Two pairs of pouch cells sit one above the other, and this conductor joins them in series.

Put the datum at the middle of the upper pair's minus tabs, y along the module's width. Those tabs are 48 mm wide and 0.3 mm thick, one above and one below your piece, centred on z = 0. They will be cranked to fit and welded ultrasonically. Plastic ledges grip one long edge at y = ±26. The other end is welded to a flat copper busbar 18 mm wide, whose top is at z = -13. It is free from y = 31 to 55; after that come a plastic ledge and the lower tabs. On the way down the piece passes a window in a plastic beam, 19 mm wide and from y = 29 to 55, through which the weld is made. Another live bar ends at y = 28, level with the busbar. From y = -11 to 11 it also turns up, as high as z = 0, 20.5 mm from the edge that the ledges grip. Keep 2.5 mm away from all of it.

It carries 120 A through a quick charge, at no more than 3.5 A/mm². We build 1,200,000 modules a year.

A Z-shaped strip does the whole job: a leg between the upper tabs, a drop, and a foot on the lower busbar. It is stamped from copper, 18 mm wide to match the busbar and pass the 19 mm window. At 2 mm thick its section is 36 mm², so 120 A makes 3.3 A/mm². It is also over six times as thick as a tab, which suits the welds.

The leg starts at y = -28, so 4 mm lies beyond the tab for the ledge. The drop stands at y = 31 to 33, which leaves 3 mm to the end of the neighbouring live bar and 2 mm to the window's edge. Where that bar turns up, the leg's 18 mm width leaves 2.5 mm, just what is asked, so the leg can't be made wider. From mid-plane to mid-plane it falls 12 mm and puts the foot's underside exactly at z = -13.

The foot has a flat 18 mm long and ends at y = 53, short of the lower tabs. Both bends have an inside radius of one thickness, and the end corners are rounded.

CAD program (build123d, mm):

```python
"""Link busbar. From the upper pair's minus down onto the middle busbar, between the tabs, where the lap is open above and below."""

from build123d import *

CELL_T = 6.9
GLUE_T = 0.1
PITCH = CELL_T + GLUE_T
TAB_Y = 42
BAR_T, BAR_R, BAR_W, BAR_CORNER = 2, 2, 22, 1
LEG_L = 56
LEG_W = 18
HEEL = BAR_R + BAR_T  # outer radius of a bend
LINK_LEG, LINK_DROP, LINK_FOOT = TAB_Y + (LEG_L - BAR_W) / 2 - BAR_R, 2 * (PITCH - HEEL), BAR_W - HEEL  # the link's three flats


def strip(start, moves, thickness):
    """Section of bent sheet. Its middle line starts along +x; a move is a length, or a radius and an angle."""
    with BuildSketch() as section:
        with BuildLine():
            at, way = Vector(start), Vector(1, 0)
            for move in moves:
                edge = JernArc(at, way, *move) if isinstance(move, tuple) else Line(at, at + way * move)
                at, way = edge @ 1, edge % 1
        trace(line_width=thickness)
    return section.sketch


bend = BAR_R + BAR_T / 2
with BuildPart() as link:
    with BuildSketch(Plane.YZ):
        add(strip((-LEG_L / 2, 0), [LINK_LEG, (bend, -90), LINK_DROP, (bend, 90), LINK_FOOT], BAR_T))
    extrude(amount=LEG_W / 2, both=True)
    first, *_, last = link.edges().filter_by(Axis.Z).group_by(Axis.Y)
    fillet(first + last, BAR_CORNER)

result = link.part
```
